- Blows hot, filtered nitrogen evenly along a lot of 25 wafers in a spin dryer.
- Datum: the middle of a flat pad on the bowl, 36 x 190 mm.
- Pad: eight holes of 13 mm, 20 mm apart along its middle line. Six M4 threads lie 13 mm either side of that line, at the middle and 85 mm to each end.
- A silicone gasket 1.5 mm thick, with the same holes, lies between.
- Supply: a G1/4 male connector with a thread of 10 mm. Its O-ring seals on a flat face 95 mm behind the middle, and its hexagon is 22 mm over corners. The connector's axis is 13.5 mm above the pad.
- Gas: 2.2 bar, up to 100 °C; the regulator can give 4 bar. The supply allows 180 L/min for this outlet.
- No particles or ions may reach the wafers.
- Needed: 80 a year.

Hot gas that goes straight onto wafers calls for a clean, heat-proof material. I mill a block of 316L and electropolish it. Its 36 x 190 mm outline covers the gasket, and 24 mm of height gives the connector's hexagon a full seat.

Eight jets of 1 mm set the flow. Their 6.28 mm² pass 6.28 x 0.2 L/s per mm² and bar x 3.2 bar absolute x 0.89 for the heat x 0.75 for plain holes = 2.7 L/s, about 160 L/min, to be tested. Jets of 1.2 mm would pass 1.44 times as much, 230 L/min, more than the supply allows.

An 11 mm gallery, gun-drilled from the rear, feeds them. It has 15 times the jets' area, so the pressure hardly drops along the row. It stops 18 mm short of the front end, so it needs no plug there.

The six 4.5 mm screw holes pass beside gallery and port, with at least 4 mm of steel between.

The part in FreeCAD (millimetres):

```python
"""Gas manifold. The origin is the middle of its underside, 1.5 mm above the pad, on the gasket; y points to the rear, z away from the bowl."""

import FreeCAD as App
import Part
from FreeCAD import Vector


def paired(*points):
    """Each point on the left and on the right."""
    return [(side * x, y) for x, y in points for side in SIDES]


SIDES = (-1, 1)
CLEAR = {3: 3.4, 4: 4.5, 5: 5.5, 6: 6.6, 8: 9, 10: 10.5}
G18, G14, G38, G12 = 9.73, 13.16, 16.66, 20.96  # pipe threads
PIPE_PITCH = {G18: 0.907, G14: 1.337, G38: 1.337, G12: 1.814}
NOZZLES = 8
NOZZLE_PITCH = 20
JET_D = 1
GALLERY_D = 11
NOZZLE_ROW = [(n - (NOZZLES - 1) / 2) * NOZZLE_PITCH for n in range(NOZZLES)]
MANIFOLD = (36, 190, 24)
MANIFOLD_SCREWS = paired((13, -85), (13, 0), (13, 85))
G14_CORE = 11.8
UP, DOWN, FORWARD = Vector(0, 0, 1), Vector(0, 0, -1), Vector(0, -1, 0)


def drill(shape, places, direction, d, depth):
    for place in places:
        shape = shape.cut(Part.makeCylinder(d / 2, depth, place, direction))
    return shape


outlet = JET_D

w, length, h = MANIFOLD
inlet = Vector(0, length / 2, h / 2)

manifold = Part.makeBox(w, length, h, Vector(-w / 2, -length / 2, 0))
manifold = drill(manifold, [inlet], FORWARD, GALLERY_D, length - 18)
manifold = drill(manifold, [inlet], FORWARD, G14, 12)
manifold = drill(manifold, [inlet], FORWARD, G14_CORE, 12 + 2.5 * PIPE_PITCH[G14])
manifold = drill(manifold, [Vector(0, y, 0) for y in NOZZLE_ROW], UP, outlet, h / 2)
manifold = drill(manifold, [Vector(x, y, h) for x, y in MANIFOLD_SCREWS], DOWN, CLEAR[4], h)

result = manifold.removeSplitter()
Part.show(result)
```
